- Middle shaft of a two-stage belt drive that rotates a robot's tool.
- Datum: underside of the bearing housing, on the shaft's axis, upward positive.
- Bearings: two 6000 (10 x 26 x 8), at 0 to 8 and 17 to 25 mm.
- Large pulley: bore 10, 3 mm keyway, hub from −12 to 0, clamped from below against the lower bearing's inner ring. Its belt runs at −7.5 and pulls 90 N.
- Small pulley: bore 10, 3 mm keyway, from 27.25 to 54.75 with its hub, held by set screws. Its belt runs at 37, with a total side pull of about 250 N.
- Torque: 3.1 N m peak, reversing, at up to 1,250 rpm.
- Pulleys are fitted by hand after the bearings.
- Dry, indoors. One for each of 1,000 robots a year.

With bearings and pulleys all bored 10 mm, the shaft's strength has to come from its steel. The small pulley pulls 250 N at 16 mm from the upper bearing's middle: 4,000 N mm, or 41 MPa in a Ø10 section. The torque adds 16 MPa of shear. C45 carries that easily.

It is turned 66 mm long, then ground. The bearing seats are Ø10.01, a light press, because the steady belt pull would make a loose inner ring creep. The ends are Ø9.98, so the pulleys slide on by hand. A Ø13 shoulder, 9 mm long, keeps the bearings apart.

For each pulley the shaft has a milled keyway for a 3 x 3 x 10 key, as the torque reverses. The lower end stops 0.5 mm inside the large pulley's hub and has an M4 thread. Its end screw therefore clamps the hub and not the shaft's end.

The model, in CadQuery:

```python
"""Countershaft. Heights count from the robot's mounting face; the brief's datum, the housing's underside, lies at HOUSING_Z = 252."""

import cadquery as cq

PITCH = {3: 0.5, 4: 0.7, 5: 0.8, 6: 1.0, 8: 1.25, 10: 1.5}
LEAD_IN = 0.5
BEARING_BORE = 10
BEARING_W = 8
BEARING_GAP = 9
HOUSING_Z = 252
COUNTER_SEAT, COUNTER_END = BEARING_BORE + 0.01, BEARING_BORE - 0.02  # ground m5 for the bearings; the pulleys slide on
COUNTER_COLLAR = (HOUSING_Z + BEARING_W, HOUSING_Z + BEARING_W + BEARING_GAP)
COUNTER_Z0, COUNTER_Z1, COUNTER_SHOULDER, COUNTER_THREAD = 240.5, 306.5, 13, 10
COUNTER_KEY_W, COUNTER_KEY_RISE, COUNTER_KEY_L, COUNTER_KEY_ZS = 3, 1.2, 10, (246.3, 289)  # DIN 6885 A keys


def turned(profile):
    """Revolves (radius, z) points about the upright axis."""
    return cq.Workplane("XZ").polyline(profile).close().revolve(360, (0, 0), (0, 1))


def drill_depth(m, depth):
    return depth + 2.5 * PITCH[m]


def tapped(z, m, depth):
    """The tool for a tapped hole that goes up from height z."""
    core = (m - PITCH[m]) / 2
    drill = z + drill_depth(m, depth)
    return turned([(0, z - 0.5), (m / 2, z - 0.5), (m / 2, z + depth), (core, z + depth), (core, drill), (0, drill + 0.6 * core)])


COUNTER_KEY_FLOOR = BEARING_BORE / 2 + COUNTER_KEY_RISE - COUNTER_KEY_W

r, seat, shoulder, c, (z0, z1) = COUNTER_END / 2, COUNTER_SEAT / 2, COUNTER_SHOULDER / 2, LEAD_IN, COUNTER_COLLAR

keys = (
    cq.Workplane(cq.Plane(origin=(COUNTER_KEY_FLOOR, 0, 0), xDir=(0, 0, 1), normal=(1, 0, 0)))
    .pushPoints([(z, 0) for z in COUNTER_KEY_ZS])
    .slot2D(COUNTER_KEY_L, COUNTER_KEY_W)
    .extrude(COUNTER_KEY_W)
)

shaft = (
    turned([
        (0, COUNTER_Z0), (r - c, COUNTER_Z0), (r, COUNTER_Z0 + c),
        (r, z0 - BEARING_W), (seat, z0 - BEARING_W), (seat, z0),
        (shoulder, z0), (shoulder, z1),
        (seat, z1), (seat, z1 + BEARING_W), (r, z1 + BEARING_W),
        (r, COUNTER_Z1 - c), (r - c, COUNTER_Z1), (0, COUNTER_Z1),
    ])
    .cut(keys)
    .cut(tapped(COUNTER_Z0, 4, COUNTER_THREAD))
)

result = shaft
```
